The tilting nose camera of a drone has a housing split through its tilt axis, and this is the rear half. Origin on the axis at mid width: x right, y forward, z up. The front half's rim, at y = 0, is 29.8 mm wide and runs from z = -9 to 10.5 with 2.6 mm corners; it has 1.1 mm pilot holes at (±11.6, 7.2). The housing turns 90 degrees in 7.2 mm bearings, whose walls start at x = ±19 and are 1.1 mm thick. Inside lies the tilt drive, along the axis: a gearbox 6 mm deep and 7 mm high from x = -13.6 to -6.6, with a 4 mm nose that reaches into the left bearing, and a 6 mm round motor on to x = 6.4. The front half holds the other half of the drive. It can react up to 15 N mm. A flat cable and two thin wires leave to the rear. Behind the axis there is room to a radius of 14 mm. Make 100,000 a year.

With the split through the axis, each half carries half of both axles, and both come out of plain two-part moulds. I mould this one in ABS with 1.1 mm walls. The shell is 5.5 mm deep, with half of a 14 mm disc under it. The disc's edge is the furthest point and turns at a radius of 12.5 mm, inside the 14 allowed.

The half journals are 7.0 mm across and reach 1.8 mm past the bearing's inner face. Collars beside them limit side play to 0.16 mm each way; their faces slope, and meet the bearing first at the edge of its bore. A 4.1 mm bore runs through the axles for the gearbox's nose.

Two ribs cradle the drive. One is cut to the gearbox's flat sides, which stop it turning under 15 N mm; the other is bored to suit the round motor.

Two screws enter from behind, in 3.1 mm wells whose floors are 1.2 mm thick, so 4 mm screws reach well into the front half. A slot of 9.6 x 2.4 mm low in the rear wall lets the flat cable and wires out.

Left solid, two places would miss the 1.1 mm wall by far: the axles would be up to 3.45 mm thick round a plain bore, and the floor and disc together 2.6 mm. They would sink and slow every shot. So the axle bores widen to 6.8 mm between x = ±15.0 and ±17.6, which still draws from the split and leaves walls of 1.1 to 1.5 mm, except under the 1 mm wide ring round each axle, where 2.1 mm remain and a slight sink may still show; the gearbox's nose keeps its 4.1 mm bore on either side. The floor is sunk 1.5 mm into the disc, up to 1.1 mm from its edge and no further back than the rear wall's inner face, and the disc's lip behind that wall is thinned from above to 1.1 mm. The disc's other half, on the front half, closes this hollow at the split.

The part in CadQuery (millimetres):

```python
"""Camera back."""

import math
import cadquery as cq

WALL = 1.1
DRAFT = math.tan(math.radians(1))
CLEAR = 1.6
COUNTERBORE = 3.1
CHEEK_X = (19.0, 27.3)
CAMERA_X, CAMERA_Y, CAMERA_Z, CAMERA_NOSE = 14.9, 5.5, (-9.0, 10.5), 9.4
DISC_D, COLLAR_D, JOURNAL_D, CAMERA_SCREWS = 14.0, 11.0, 7.0, [(11.6, 7.2), (-11.6, 7.2)]
GEARBOX_X = (-13.6, -6.6)
AXLE_ROOM_X, AXLE_ROOM_D = (15.0, 17.6), 6.8      # where the axle bores widen


def stack(x0, x1, z0, z1, levels, r=0.0):
    """A loft of one oblong, with corners of radius r, through levels (y, inset)."""
    sections = []
    for y, inset in levels:
        section = cq.Sketch().rect(x1 - x0 - 2 * inset, z1 - z0 - 2 * inset)
        if r:
            section = section.vertices().fillet(max(r - inset, 0.3))
        sections.append(section.moved(cq.Location(((x0 + x1) / 2, (z0 + z1) / 2, -y))))
    return cq.Workplane("XZ").placeSketch(*sections).loft(ruled=True)


def pad(x0, x1, z0, z1, root, tip, r=0.0, draft=0.6 * DRAFT):
    """A drafted rib or pocket, of the given size at its root."""
    return stack(x0, x1, z0, z1, [(root, 0), (tip, draft * abs(tip - root))], r)


def pin(x, z, root, tip, d, draft=0.6 * DRAFT):
    """A drafted boss or core pin, d across at its tip."""
    length = tip - root
    cone = cq.Solid.makeCone(d / 2 + draft * length, d / 2, length, cq.Vector(x, root, z), cq.Vector(0, 1, 0))
    return cq.Workplane(obj=cone)


def camera_skin(wall=0.0):
    """The back half."""
    levels = [(0, wall), (-(CAMERA_Y - 0.5 - wall), wall + 0.1), (-(CAMERA_Y - wall), wall + 0.5)]
    return stack(-CAMERA_X, CAMERA_X, *CAMERA_Z, levels, 2.6)


x0, collar, journal = CAMERA_X - 0.6, COLLAR_D / 2, JOURNAL_D / 2
trunnions = (
    cq.Workplane("XY")
    .polyline([
        (x0, 0), (x0, collar - 1), (x0 + 1.5, collar - 1), (x0 + 1.6, collar),
        (x0 + 2.6, collar), (x0 + 2.7, collar - 0.6), (x0 + 3.3, collar - 0.6), (x0 + 3.4, collar - 0.2),
        (CHEEK_X[0] - 0.25, collar - 0.2), (CHEEK_X[0] - 0.15, journal), (CHEEK_X[0] + 1.5, journal),
        (CHEEK_X[0] + 1.8, journal - 0.4), (CHEEK_X[0] + 1.9, 0),
    ])
    .close()
    .revolve(360, (0, 0, 0), (1, 0, 0))
    .intersect(cq.Workplane("XY").box(60, 9, 18).translate((0, -4.5, 0)))
    .mirror("YZ", union=True)
)

disc = (
    cq.Workplane("XY")
    .workplane(offset=CAMERA_Z[0] - 1.5)
    .circle(DISC_D / 2)
    .extrude(2.3)
    .intersect(pad(-9, 9, CAMERA_Z[0] - 1.5, CAMERA_Z[0] + 0.8, 0, -8, draft=DRAFT))
)

axle_bores = (
    cq.Workplane("YZ")
    .workplane(offset=CAMERA_X - 2)
    .circle(4.1 / 2)
    .extrude(CHEEK_X[0] + 3 - (CAMERA_X - 2))
    .mirror("YZ", union=True)
)

back_half = camera_skin().union(disc).union(trunnions).cut(camera_skin(WALL)).cut(axle_bores)

# Cradle of the tilt motor, and the bosses that hold the halves together
deep = -(CAMERA_Y - WALL + 0.2)
within = camera_skin(WALL / 2)
for x in (GEARBOX_X[1] + 0.7, GEARBOX_X[0] + 2.4):
    back_half = back_half.union(pad(x - 0.65, x + 0.65, -5.4, 6.2, -CAMERA_NOSE, 0).intersect(within))
for x, z in CAMERA_SCREWS:
    back_half = back_half.union(pin(x, z, deep, 0, COUNTERBORE + 2.2).intersect(within))

motor_nose = cq.Workplane("YZ").workplane(offset=GEARBOX_X[1] - 1).circle(6.1 / 2).extrude(4)
gearbox = (
    cq.Workplane("XY")
    .box(GEARBOX_X[1] - GEARBOX_X[0] + 0.15, 6, 7.2, centered=(False, True, True))
    .translate((GEARBOX_X[0] - 0.05, 0, 0))
)
back_half = back_half.cut(motor_nose).cut(gearbox)

for x, z in CAMERA_SCREWS:
    back_half = back_half.cut(pin(x, z, -CAMERA_Y - 1, -1.2, COUNTERBORE))
back_half = back_half.cut(pad(-4.8, 4.8, -6.6, -4.2, -CAMERA_Y - 1, -CAMERA_Y + 1.5, 0.8))
back_half = back_half.cut(
    cq.Workplane("XZ").workplane(offset=-1).pushPoints(CAMERA_SCREWS).circle(CLEAR / 2).extrude(3)
)

# Cored against sink marks: the axles, the floor over the disc, and the disc's lip behind the rear wall
floor = CAMERA_Z[0] - 1.5 + WALL
axle_room = (
    cq.Workplane("YZ")
    .workplane(offset=14)
    .circle(AXLE_ROOM_D / 2)
    .extrude(5)
    .intersect(pad(*AXLE_ROOM_X, -4, 4, 1, -4))
    .mirror("YZ", union=True)
)
disc_room = (
    cq.Workplane("XY")
    .workplane(offset=floor - 1)
    .circle(DISC_D / 2 - WALL)
    .extrude(CAMERA_Z[0] + 3 - (floor - 1))
    .intersect(pad(-9, 9, floor, CAMERA_Z[0] + 2, 1, WALL - CAMERA_Y, draft=DRAFT))
)
over_lip = pad(-5, 5, floor + 0.1, CAMERA_Z[0] + 1, -8, -CAMERA_Y)      # 0.1 makes up for the draft under the disc
back_half = back_half.cut(axle_room).cut(disc_room).cut(over_lip)

result = back_half
```
